A drone's downward terrain radar hangs below the nose on this housing. Datum: a point on the nose cover's flat underside; x aft, depths measured down.

- Nose cover: 2.2 mm thick; two 3.5 × 13 mm tapping screws come down through it at x = ±30, y = 0.
- Radar: 120 g, flange 78 × 70 mm, mounted 55 mm below the datum. Four 2.9 × 9.5 mm tapping screws enter upward through its 2 mm flange at x = ±34, y = ±29.
- Its lead passes up through the middle, with a plug that needs an opening of 13 × 10.4 mm.
- A camera post stands 50 mm ahead of the datum.
- The nose cover's two cheeks hang down beside the housing. At the flat underside they stand 42 mm to each side of the datum, and they lean away below.
- Vibration, sun, spray and hose water.
- 1,200 a year.

The radar only needs a light, stiff spacer that survives sunlight, so this is a moulded ASA box, open at the top and closed by the nose cover. At the rim it is 90 × 80 mm: wide enough for the flange after 2° of draft, and 5 mm clear of the camera post.

Walls are 2.2 mm, with two ribs down each flank against vibration. At the rim the ribs stand out 1 mm, to 41 mm from the middle, and clear the cover's cheeks by 1 mm.

The upper screws need material only for their 11 mm of bite. A solid post 55 mm long would sink and cool slowly. Each post is therefore solid for about its top 16 mm, and a hollow tube below. The tubes open through the floor, where the radar's flange covers them.

Four bosses, 10 mm high, take the radar's screws from below. A window in the floor passes the plug. All of this draws in one line, so the mould needs no slides.

Hose water gets in past the rim and along the lead. Without a drain it would stay there, on the radar's back, and the flange would shut a plain hole in the floor. So a slot 5 mm wide runs through the floor, from the window straight out through the rounded lower edge of one flank, midway between its ribs. It is cut 0.3 mm higher than the floor, to open into the flank's inner corner. The flange ends 35 mm from the middle and the slot runs out at 38 mm, so water falls past the flange, and the window empties too. The slot draws with the rest.

CAD program (CadQuery, mm):

```python
"""Sensor box."""

import math
import cadquery as cq

COVER_WALL = 2.2
SENSOR_L = 90
SENSOR_W = 80
SENSOR_H = 55
SENSOR_SCREW = 30
PLUG_WINDOW = (13, 10.4)
BOTH = (1, -1)
UP = (0, 0, 1)
DOWN = (0, 0, -1)
HANGING = cq.Plane(origin=(0, 0, 0), xDir=(1, 0, 0), normal=DOWN)


def tan(degrees):
    return math.tan(math.radians(degrees))


def pin(at, way, d, length, draft):
    """A round boss or hole; d holds at the start, and narrows by the draft."""
    return cq.Solid.makeCone(d / 2, d / 2 - length * tan(draft), length, cq.Vector(*at), cq.Vector(*way))


PILOT = 2.8                                     # for 3.5 mm tapping screws


def plug_window(x, z):
    """An opening on the middle line, in a floor whose underside is at z."""
    length, width = PLUG_WINDOW
    return (
        cq.Workplane("XY", origin=(x, 0, z - 1))
        .rect(length, width)
        .extrude(COVER_WALL + 2)
        .edges("|Z")
        .fillet(1)
    )


def open_box(length, width, height, inset=0):
    """The outside, or with an inset the inside, of a box that hangs from z = 0."""
    profile = cq.Sketch().rect(length - 2 * inset, width - 2 * inset).vertices().fillet(7 - inset)
    return (
        cq.Workplane(HANGING)
        .placeSketch(profile)
        .extrude(height - inset, taper=2)
        .faces("<Z")
        .edges()
        .fillet(3.5 - inset)
    )


TERRAIN_SCREWS = [(x, y) for x in (-34, 34) for y in (-29, 29)]
TERRAIN_BOSS = 10
SENSOR_BOSS = 14
SENSOR_DRAIN = 5

# two ribs down each flank
ribs = (
    cq.Workplane(HANGING)
    .pushPoints([(-4, 0), (4, 0)])
    .rect(2.2, SENSOR_W + 2)
    .extrude(SENSOR_H - 4, taper=0.6)
)

box = (
    open_box(SENSOR_L, SENSOR_W, SENSOR_H)
    .union(ribs)
    .cut(open_box(SENSOR_L, SENSOR_W, SENSOR_H, COVER_WALL))
)

for side in BOTH:
    x = side * SENSOR_SCREW
    box = (
        box.union(pin((x, 0, 0), DOWN, 6.4, SENSOR_BOSS + 1, -0.6))
        .union(pin((x, 0, -SENSOR_BOSS), DOWN, 12, SENSOR_H - SENSOR_BOSS - 1, -1))
        .cut(pin((x, 0, -SENSOR_BOSS - 2), DOWN, 8, SENSOR_H, -1))
        .cut(pin((x, 0, 0), DOWN, PILOT + 0.1, SENSOR_BOSS - 0.5, 0.6))
    )

for x, y in TERRAIN_SCREWS:
    box = (
        box.union(pin((x, y, -SENSOR_H), UP, 6.4, TERRAIN_BOSS, 1))
        .cut(pin((x, y, -SENSOR_H), UP, 2.35, TERRAIN_BOSS - 1.5, 0.6))
    )

box = box.cut(plug_window(0, -SENSOR_H))

# drains the floor and the window past the radar's flange
drain = cq.Workplane("XY", origin=(0, 0, -SENSOR_H - 1)).box(
    SENSOR_DRAIN, SENSOR_W / 2, COVER_WALL + 1.3, centered=(True, False, False)
)

result = box.cut(drain)
```
